Please design the piece that joins a robot's turret and its upright turning motor to the output of the reducer below. Heights are from the reducer case's mounting face.

- Reducer output: face at 45, 110 pilot, nine M10 threads on a 78 circle from 0°, 6 mm dowel at 60° on it, 34 x 2 O-ring on the face. The fixed case reaches 36.
- Turret: underside at 57, 170 bore, eight M8 threads on a 192 circle from 22.5°, 6 mm dowel at 90° on it.
- Motor: face at 83, 110 pilot, 130 square flange, four M8 screws on a 145 circle at 45°. Its 28 mm sleeve runs down through a 28 x 40 x 7 lip seal.

Grease must leave from under that seal to an M10 hose fitting beside the motor. Peak torque is 571 N m, tilting moment about 1,600 N m. The drum around it has 142 mm radius. We need 400 a year.

Three neighbours share one axis, so I make one round piece with a pilot for each, turned from C45 bar in two chuckings. The hole circles follow on the mill.

A 17 mm web lies on the reducer's output. At 1,600 N m the worst M10 bolt sees 4 × 1,600 / (9 × 0.078) = 9.1 kN, well under its preload. The web's underside has a 1.6 mm deep seat that squeezes the O-ring, and its top holds the lip seal.

An 11 mm flange of 210 mm diameter carries the turret from below. The rim above it fills the turret's bore and ends at the motor's face, with M8 threads 16 deep. The underside stays at 40, which is 4 mm above the fixed case.

Both dowels stand in radial slots, since the pilots already centre the joints. The grease duct runs radially between two bolts, 5 mm from their holes, and meets a riser 76 mm from the axis, clear of the motor's flange. Its outer mouth is tapped M8 for a plug.

CAD program (build123d, mm):

```python
"""S hub."""

import functools
import math
from typing import NamedTuple
from build123d import *

class Seat(NamedTuple):
    """A milled face or bore, cut from one side down to a level. Points are the two coordinates across that side."""
    name: str
    side: str
    at: tuple
    size: object  # a diameter, or the circles of an outline
    level: float
    top: float
    kind: str = "plain"  # "fit": bored, with a lead-in; "through": no floor; "fit through"; "free": open to a face mill


class Holes(NamedTuple):
    """A pattern of holes from one side. A tapped one is drawn at the thread's diameter, as deep as the thread."""
    name: str
    side: str
    points: list
    d: float
    mouth: float
    depth: float
    kind: str = "through"  # "tap", "tap through", "ream", "ream through", "blind", or "spot" for a flat-bottomed seat
    pitch: float = 0
    frame: Location = Location()  # of a slanted face


class Reducer(NamedTuple):
    """Catalogue sizes of a cycloidal reducer, along its axis from the case's mounting face toward the motor."""
    size: int
    pilot: float
    flange: float
    step: float  # length of the pilot, and of the flange
    top: float
    case_circle: float
    case_holes: int
    case_screw: float
    carrier: float
    face: float
    wall: float  # of the piece that is bolted to the carrier
    bolt_circle: float
    bolt: float
    bolt_length: float
    dowel: tuple  # in the case's flange: diameter and length
    dowel_angle: float
    ratio: int  # of the input to the case, against the carrier
    rated: float
    peak: float
    grams: tuple  # case and carrier


def polar(radius, angles, centre=(0, 0)):
    return [(centre[0] + radius * math.cos(math.radians(a)), centre[1] + radius * math.sin(math.radians(a))) for a in angles]


def spaced(count, first=0):
    return [first + 360 * k / count for k in range(count)]


def across(axis, level):
    """The sketch plane across an axis, with the two other coordinates in their order."""
    return {"X": Plane.YZ.offset(level), "Y": Plane.XZ.offset(-level), "Z": Plane.XY.offset(level)}[axis]


def way_of(side):
    return Vector([(side[1] == axis) * (1 if side[0] == "+" else -1) for axis in "XYZ"])


def spot(side, point, level):
    """The place at a point of a face, with its z pointing out of that side."""
    plane = across(side[1], level)
    return Location(Plane(plane.from_local_coords(point), x_dir=plane.x_dir, z_dir=way_of(side)))


def mouths(holes):
    return [holes.frame * spot(holes.side, point, holes.mouth) for point in holes.points]


PILOT_PLAY = 0.06
SLIP = 0.03
LEAD_IN = 0.5
DOWEL = (6, 16)
DOWEL_GRIP = 8
SLOT_TRAVEL = 0.5
PITCH = {3: 0.5, 4: 0.7, 5: 0.8, 6: 1, 8: 1.25, 10: 1.5, 12: 1.75, 16: 2}
CLEAR = {3: 3.4, 4: 4.5, 5: 5.5, 6: 6.6, 8: 9, 10: 11, 16: 18}
RV42 = Reducer(42, 130, 159, 20, 36, 145, 32, 6, 110, 45, 17, 78, 10, 35, (6, 35), 123.75, 80, 410, 1020, (2700, 3400))  # at S
CARRIER_BOLTS = 9
CARRIER_SEAT = 5
CARRIER_DOWEL_ANGLE = 60
RING_ROOM = 1.6
CARRIER_RING_SEAT = 38.5
MOTOR_FACE = {"S": 83, "L": 83, "E": 69, "U": 88}  # from the case's mounting face
SLEEVE_D, INPUT_SEAL = 28, (28, 40, 7)
MOTOR_PILOT = 110
MOTOR_CIRCLE = 145
DUCT_D, DUCT_STEP = (6.8, 5), 45  # a grease outlet narrows after this depth


def carrier_dowel(rv, at=(0, 0), hand=1):
    return polar(rv.bolt_circle / 2, [hand * CARRIER_DOWEL_ANGLE], at)


def dowel_slot(name, side, points, d, mouth, centre=(0, 0), through=0):
    """Beside a pilot a dowel only sets the angle, so its seat is a slot that points at the pilot's centre; through: the wall that it passes"""
    (u, v), = points
    angle = math.degrees(math.atan2(v - centre[1], u - centre[0]))
    ends = [(*end, (d + SLIP) / 2) for end in polar(SLOT_TRAVEL, [angle, angle + 180], (u, v))]
    return Seat(name, side, (u, v), ends, mouth - sum(way_of(side)) * ((through or DOWEL_GRIP) + 0.5), mouth, "through" if through else "plain")


def grease_outlet(point, mouth, axis_x=0):
    """Grease enters behind a reducer's case, passes its gears, and leaves from under the input seal by this duct between two carrier bolts."""
    return [Holes("grease outlet", "-X", [point], 8, mouth, 10, "tap"), Holes("its duct", "-X", [point], DUCT_D[0], mouth, DUCT_STEP, "blind"),
            Holes("its duct's end", "-X", [point], DUCT_D[1], mouth + DUCT_STEP, axis_x - SLEEVE_D / 2 - 2 - mouth - DUCT_STEP)]


S_CASE_Z = 120
TURRET_Z = 177
HUB_D, HUB_FLANGE, HUB_FLANGE_THICK, HUB_CIRCLE = 170, 210, 11, 192
HUB_DOWEL = (HUB_CIRCLE / 2, 0)


def tangents(circles, inset=0):
    """For each circle of an outline: its centre, its radius, and the outward directions in which the outline meets and leaves it."""
    ways = []
    for a, b in zip(circles, [*circles[1:], circles[0]]):
        ways.append(math.atan2(b[1] - a[1], b[0] - a[0]) - math.acos((a[2] - b[2]) / math.dist(a[:2], b[:2])))
    return [(Vector(u, v), r - inset, ways[k - 1], ways[k]) for k, (u, v, r) in enumerate(circles)]


def outline(circles, inset=0):
    """The face inside a band that is laid counter-clockwise round the circles (u, v, radius); a negative radius is a hollow corner."""
    spots = []
    for centre, r, enter, leave in tangents(circles, inset):
        sweep = (leave - enter) % math.tau if r > 0 else -((enter - leave) % math.tau)
        spots.append([centre + Vector(math.cos(a), math.sin(a)) * r for a in (enter, enter + sweep / 2, leave)])
    edges = []
    for (a, b, c), following in zip(spots, [*spots[1:], spots[0]]):
        if (c - a).length > 1e-4:
            edges.append(Edge.make_three_point_arc(a, b, c))
        edges.append(Edge.make_line(c, following[0]))
    return Face(Wire(edges))


def slab(axis, shape, a, b, edge=0, inset=0):
    """An outline, or one circle (u, v, radius), extruded along an axis from a to b, with both rims rounded."""
    face = outline(shape, inset) if isinstance(shape, list) else Face(Wire.make_circle(shape[2] - inset, Plane((shape[0], shape[1], 0))))
    with BuildPart() as part:
        extrude(across(axis, min(a, b)) * face, abs(b - a), dir=way_of("+" + axis))
        if edge:
            ends = part.faces().sort_by(getattr(Axis, axis))
            fillet(ends[0].edges() + ends[-1].edges(), edge)
    return part.part


def corners(profile):
    """The points (r, z) of a turned profile; a third number breaks that corner by a chamfer."""
    points = []
    for before, here, after in zip([profile[-1], *profile[:-1]], profile, [*profile[1:], profile[0]]):
        if len(here) == 2:
            points.append(here)
            continue
        for other in (before, after):
            share = here[2] / math.dist(here[:2], other[:2])
            points.append((here[0] + (other[0] - here[0]) * share, here[1] + (other[1] - here[1]) * share))
    return points


def section(profile):
    """The half section of a round piece about z."""
    return Face(Wire.make_polygon([(r, 0, z) for r, z in corners(profile)]))


def pitch_of(holes):
    return holes.pitch or PITCH[holes.d]


def tap_drill(holes):
    return round(holes.d - pitch_of(holes) + 0.01, 1)


@functools.cache
def bit(*profile):
    return Solid.revolve(section(list(profile)), 360, Axis.Z)


def cutters(cuts):
    """The room that each seat and hole takes."""
    solids = []
    for cut in cuts:
        if isinstance(cut, Seat):
            depth, over = abs(cut.top - cut.level), 1
            if isinstance(cut.size, list):
                solids.append(slab(cut.side[1], cut.size, cut.level, cut.top + math.copysign(over, cut.top - cut.level)))
                continue
            r = cut.size / 2
            mouth = [(r, depth - LEAD_IN), (r + LEAD_IN, depth), (0, depth)] if "fit" in cut.kind else [(r, depth), (0, depth)]
            solids.append(bit((0, 0), (r, 0), *mouth).moved(spot(cut.side, cut.at, cut.level)))
            continue
        r, depth = cut.d / 2, cut.depth
        if cut.kind in ("tap", "ream"):
            core, run_out = (tap_drill(cut) / 2, 2 * pitch_of(cut)) if cut.kind == "tap" else (round(r - 0.1, 1), 1)
            shape = bit((0, 0), (r, 0), (r, -depth), (core, -depth), (core, -depth - run_out), (0, -depth - run_out - core * math.tan(math.radians(20))))
        else:
            past, point = 0 if cut.kind == "spot" else 1, 0.6 * r * (cut.kind == "blind")
            shape = bit((0, 0), (r, 0), (r, -depth - past), (0, -depth - past - point))
        solids += [shape.moved(place) for place in mouths(cut)]
    return solids


def pilot(d):
    """The radius of a spigot for a bore of this diameter."""
    return (d - PILOT_PLAY) / 2


HUB_Z = (RV42.face - CARRIER_SEAT, TURRET_Z - S_CASE_Z - HUB_FLANGE_THICK, TURRET_Z - S_CASE_Z, RV42.face + RV42.wall, MOTOR_FACE["S"])
HUB_TURN, HUB_RISER, HUB_DUCT_Z = -90, (-76, 0), HUB_Z[2] - HUB_FLANGE_THICK / 2  # it is turned so that its grease outlet rises on the turret's left
S_HUB = [(RV42.carrier / 2, HUB_Z[0], LEAD_IN), (68, HUB_Z[0], 1), (68, HUB_Z[1]), (HUB_FLANGE / 2, HUB_Z[1], 1), (HUB_FLANGE / 2, HUB_Z[2], 1), (pilot(HUB_D), HUB_Z[2]),
         (pilot(HUB_D), HUB_Z[4], 1), (MOTOR_PILOT / 2, HUB_Z[4], LEAD_IN), (MOTOR_PILOT / 2, HUB_Z[3]), (INPUT_SEAL[1] / 2, HUB_Z[3], LEAD_IN),
         (INPUT_SEAL[1] / 2, HUB_Z[3] - INPUT_SEAL[2]), (SLEEVE_D / 2 + 2.5, HUB_Z[3] - INPUT_SEAL[2]), (SLEEVE_D / 2 + 2.5, RV42.face + RING_ROOM),
         (CARRIER_RING_SEAT / 2, RV42.face + RING_ROOM), (CARRIER_RING_SEAT / 2, RV42.face), (RV42.carrier / 2, RV42.face)]
S_HUB_CUTS = [
    Holes("carrier bolts", "+Z", polar(RV42.bolt_circle / 2, spaced(CARRIER_BOLTS)), CLEAR[RV42.bolt], HUB_Z[3], RV42.wall),
    Holes("turret screws", "+Z", polar(HUB_CIRCLE / 2, spaced(8, 22.5)), CLEAR[8], HUB_Z[2], HUB_FLANGE_THICK),
    Holes("motor screws", "+Z", polar(MOTOR_CIRCLE / 2, spaced(4, 45)), 8, HUB_Z[4], 16, "tap"),
    dowel_slot("carrier dowel", "+Z", carrier_dowel(RV42), DOWEL[0], HUB_Z[3], through=RV42.wall),
    dowel_slot("turret dowel", "+Z", polar(HUB_DOWEL[0], [-HUB_TURN]), DOWEL[0], HUB_Z[2], through=HUB_FLANGE_THICK),
    Holes("hose fitting", "+Z", [HUB_RISER], 10, HUB_Z[4], 13, "tap"),
    Holes("its duct", "+Z", [HUB_RISER], DUCT_D[1], HUB_Z[4] - 13, HUB_Z[4] - 14 - HUB_DUCT_Z),
]
S_HUB_JIG = grease_outlet((0, HUB_DUCT_Z), -HUB_FLANGE / 2)
profile = S_HUB
cuts = S_HUB_CUTS + S_HUB_JIG

with BuildPart() as part:
    revolve(section(profile), Axis.Z)
    if cuts:
        add(cutters(cuts), mode=Mode.SUBTRACT)

result = part.part
```
